- Interrupts three fixed light barriers as a slide's table moves ±27 mm.
- Datum: midpoint between two M2 threads, 6 mm apart along the travel, in the table's flat underside.
- Barriers: in a plane 3.25 mm to one side, at 0 and ±28.7 mm along the travel. The outer ones must trip at 25.7 mm of travel and stay tripped to 27.
- A slit 1.6 mm wide and 62 mm long, centred on the middle one, leads to them. Its mouth is 16.1 mm below the table's underside and its floor 19.8 mm below.
- A drive screw, 8 mm thick, runs along the travel 4.25 mm to the other side, with its axis 8.5 mm down.
- A nut block begins 5.5 mm from the datum along the travel. Its toe, 8 mm wide and centred under the drive screw, 13.3 to 15.7 mm down, reaches to 2.5 mm from the datum.
- Only its own inertia loads it; grease is about.
- Yearly need: 300.

The barriers sit 28.7 mm out and must trip at 25.7, so the blade reaches 3 mm each way and is 6 mm wide. At 27 mm of travel it still covers the beam.

It is cut from 0.46 mm stainless sheet and folded once. That leaves 0.57 mm on each side in the slit, more than the play of the screws in their 2.2 mm holes. The tip hangs 19.1 mm down, 0.7 mm above the slit's floor.

The foot and upper leg are 10.4 mm wide, which holds both screws and stiffens the thin leg, and still clears the nut block by 0.3 mm. The leg tapers to the blade between 10 and 5 mm above the tip. The fold lies on the side away from the drive screw, so the leg passes it and the nut block's toe with over 3 mm to spare.

CAD program (OpenSCAD, mm):

```openscad
// Sensor flag. z = 0 lies under the table, and y = 0 over the drive screw's axis; the datum is at (0, -4.25, 0)

$fn = 96;

eps = 0.01;

CLEAR_2 = 2.2;
PAD_Z = 23.5;
FLAG_HOLE_Y = -4.25;
FLAG_HOLE_PITCH = 6;
FLAG_T = 0.46;
FLAG_W = 10.4;
FLAG_FOOT_Y = -2.1;
FLAG_BEND_R = 0.5;
BEAM_Y = -7.5;
BLADE_W = 6;
BLADE_H = 5;
BLADE_Z = 4.4;
SIDES = [-1, 1];

FLAG_DROP = PAD_Z - BLADE_Z;

outer = BEAM_Y - FLAG_T / 2;
inner = BEAM_Y + FLAG_T / 2;

function arc(c, r, from, to, n = $fn / 4) =
    [for (i = [0:n]) let (a = from + (to - from) * i / n) c + r * [cos(a), sin(a)]];

module plain_hole(d, depth) {
    translate([0, 0, -depth - eps])
        cylinder(d = d, h = depth + 2 * eps);
}

module section() {
    bend = [inner + FLAG_BEND_R, -FLAG_T - FLAG_BEND_R];
    polygon(concat(
        [[FLAG_FOOT_Y, 0]],
        arc(bend, FLAG_BEND_R + FLAG_T, 90, 180),
        [[outer, -FLAG_DROP], [inner, -FLAG_DROP]],
        arc(bend, FLAG_BEND_R, 180, 90),
        [[FLAG_FOOT_Y, -FLAG_T]]
    ));
}

module taper() {
    polygon([
        [BLADE_W / 2, -FLAG_DROP - eps],
        [FLAG_W / 2 + eps, -FLAG_DROP - eps],
        [FLAG_W / 2 + eps, 2 * BLADE_H - FLAG_DROP],
        [FLAG_W / 2, 2 * BLADE_H - FLAG_DROP],
        [BLADE_W / 2, BLADE_H - FLAG_DROP]
    ]);
}

difference() {
    rotate([90, 0, 90])
        linear_extrude(height = FLAG_W, center = true)
            section();

    // The leg tapers to the blade
    rotate([90, 0, 0])
        linear_extrude(height = 2 * FLAG_W, center = true) {
            taper();
            mirror([1, 0]) taper();
        }

    for (s = SIDES)
        translate([s * FLAG_HOLE_PITCH / 2, FLAG_HOLE_Y, 0])
            plain_hole(CLEAR_2, FLAG_T);
}
```
